Three identical bars form the upper half of a flat linkage that moves a surgical scope. Each joins two parallel pivots.

- Pivot centres: 157 mm apart, equal on all three bars.
- Each pivot is an 8 mm pin on two flanged polymer bushes, 10 mm outside, pressed in from either face. Each has 4.5 mm of body and a flange 15 mm across and 1 mm thick.
- Bar and flanges together fill a layer 14 mm thick.
- A twin bar runs parallel in the same layer, and the two centrelines close to 20 mm. One bar's eye then lies beside the other's shank.
- Load: an overhung boom puts up to 31 N m across the linkage's plane. Assume that one bar may have to take it all.
- Steam sterilised at 134 °C, wiped by hand.
- 15 a year.

The twin bar settles the outline. An eye needs 20 mm to carry a 15 mm flange and leave 5 mm of wall round the bush. With shanks as wide as the eyes, the two bars would all but touch at 20 mm. I narrow the shank to 11 mm, which leaves 20 - 10 - 5.5 = 4.5 mm, and blend it into the eyes with 6 mm radii.

Thickness is what the layer leaves after two flanges: 12 mm. That is also the direction in which the boom bends the bar. In bending, the weakest section is through an eye, with two 5 mm walls: 31 N m over 10 x 12² / 6 = 240 mm³ gives 129 MPa. On a leaning bar part of the load is twist, which is hardest on the shank: all 31 N m over 0.21 x 12 x 11² = 305 mm³ would give 102 MPa of shear, equivalent to 176 MPa in tension. 304 stainless yields at about 205 MPa, so it carries either.

The bars are milled from flat bar and polished for cleaning. Both 10 mm seats are reamed right through, with a 0.3 mm lead-in at each face so that the bushes start square. Sharp outer edges would cut a glove or a hand that wipes the bar, so they are broken by 0.3 mm all round, on both faces.

The model, in OpenSCAD:

```openscad
// Upper bar.

$fn = 96;

EDGE = 0.3;  // lead-in of the bush seats, and break of the outer edges
UPPER_L = 157;
BAR_W = 11;
BAR_T = 12;
EYE_D = 20;
BAR_BLEND = 6;
BUSH_D = 10;
EPS = 0.01;

// Centre of a blend arc, tangent to the eye and to the side of the bar.
BLEND_Y = BAR_W / 2 + BAR_BLEND;
BLEND_X = sqrt(pow(EYE_D / 2 + BAR_BLEND, 2) - pow(BLEND_Y, 2));

// The lead-in of a seat that goes down from z = 0.
module mouth(d) {
    translate([0, 0, -EDGE])
        cylinder(h = EDGE + EPS, r1 = d / 2, r2 = d / 2 + EDGE + EPS);
}

// Through a bar, with a lead-in at each face.
module seat(d) {
    translate([0, 0, -EPS])
        cylinder(h = BAR_T + 2 * EPS, d = d);
    translate([0, 0, BAR_T])
        mouth(d);
    rotate([0, 180, 0])
        mouth(d);
}

// A convex profile at full thickness, with its outer edges broken.
module plate() {
    hull() {
        linear_extrude(BAR_T)
            offset(delta = -EDGE)
                children();
        translate([0, 0, EDGE])
            linear_extrude(BAR_T - 2 * EDGE)
                children();
    }
}

// The eye at the origin, blended into a bar that runs along +x.
module eye() {
    plate()
        circle(d = EYE_D);
    difference() {
        linear_extrude(BAR_T)
            polygon([[0, 0], [BLEND_X, -BLEND_Y], [BLEND_X, BLEND_Y]]);
        // the flared ends of the cutter carry the edge break round the blend
        for (y = [-BLEND_Y, BLEND_Y])
            translate([BLEND_X, y, 0])
                seat(2 * BAR_BLEND);
    }
}

module bar(length) {
    difference() {
        // a hand wipes the outer edges; the seats have their own lead-ins
        union() {
            plate()
                translate([0, -BAR_W / 2])
                    square([length, BAR_W]);
            eye();
            translate([length, 0, 0])
                mirror([1, 0, 0])
                    eye();
        }
        for (x = [0, length])
            translate([x, 0, 0])
                seat(BUSH_D);
    }
}

bar(UPPER_L);
```
